This closes the open top of a cast monochromator housing, and no light may get in. Datum: x across and y along the housing, in mm.

The rim is 7 mm wide. Its outer edge runs through (-52, -212), (112, -212), (112, -162), (79, -114), (65, 58) and (-52, 58), with the two rear corners rounded to about 35 mm, the one at (112, -162) to 25 mm and the hollow one at (79, -114) to 15 mm. The two front corners are rounded to about 15 mm as well, and the flat front face cuts into them, so that its edge runs only from x = -45 to x = 105. M3 threads lie at (-48.6, -190), (-48.6, -90), (-48.6, 15), (25, 54.6), (70.7, -55), (108.6, -185) and (40, -208.5). A 2 mm foam sheet will be glued under the whole cover, and spacers 5 mm across, in holes through it, set it to 1.5 mm.

In front, from x = 76 rightwards, a detector socket stands 0.5 mm off the housing's face and has to lift out past the cover. Cable mounts will be stuck on top. The cover comes off only for service. Yearly need: 1,200.

A flat plate is enough, because the spacers set the foam's squeeze and nothing heavy rests on top. I laser-cut it from 1.2 mm DC01 steel and coat it matt black.

The outline follows the rim and overhangs it by about 2 mm, so plate and foam still cover the rim when they sit a little off. At the front right, from x = 70, the edge steps back to y = -211.5. That is half a millimetre inside the housing's face, and the socket lifts out freely.

The seven holes are 3.6 mm for M3 screws. This gives 0.3 mm of play each way for a cast housing, yet the 5 mm spacers can't pull through. The longest run between neighbouring screws is about 135 mm, which the plate must bridge against soft foam only.

The part in CadQuery (millimetres):

```python
"""Housing cover."""

import cadquery as cq

THIN = 1.2
TUB_FACE = -212
TUB_WALL = 12.3
TUB_SCREWS = [(-48.6, -190), (-48.6, -90), (-48.6, 15), (25, 54.6), (70.7, -55), (108.6, -185), (40, -208.5)]
SOCKET_LEFT = 76


def block(xs, ys, zs):
    size = [abs(b - a) for a, b in (xs, ys, zs)]
    return cq.Workplane("XY").box(*size, centered=False).translate((min(xs), min(ys), min(zs)))


t = THIN
hole = 3.6
front = TUB_FACE + 10 - 2.2

# Guide points 12.3 inside the cover's edge before the front is trimmed, each with the corner radius at that edge; the fourth corner is hollow.
corners = [
    (-42, front, 5 + TUB_WALL),
    (102, front, 5 + TUB_WALL),
    (102, -165, 15 + TUB_WALL),
    (69, -118, 25 - TUB_WALL),
    (56, 48, 25 + TUB_WALL),
    (-42, 48, 25 + TUB_WALL),
]

cover = (
    cq.Workplane("XY")
    .polyline([(x, y) for x, y, _ in corners])
    .close()
    .offset2D(TUB_WALL, "intersection")
    .extrude(t)
)
for x, y, radius in corners:
    cover = cover.edges("|Z").edges(cq.selectors.NearestToPointSelector((x, y, t / 2))).fillet(radius)

cover = cover.cut(block((-60, 120), (TUB_FACE - 2, -220), (0, t)))
cover = cover.cut(block((SOCKET_LEFT - 6, 120), (TUB_FACE + 0.5, -220), (0, t)))
cover = cover.cut(cq.Workplane("XY").pushPoints(TUB_SCREWS).circle(hole / 2).extrude(t))

result = cover
```
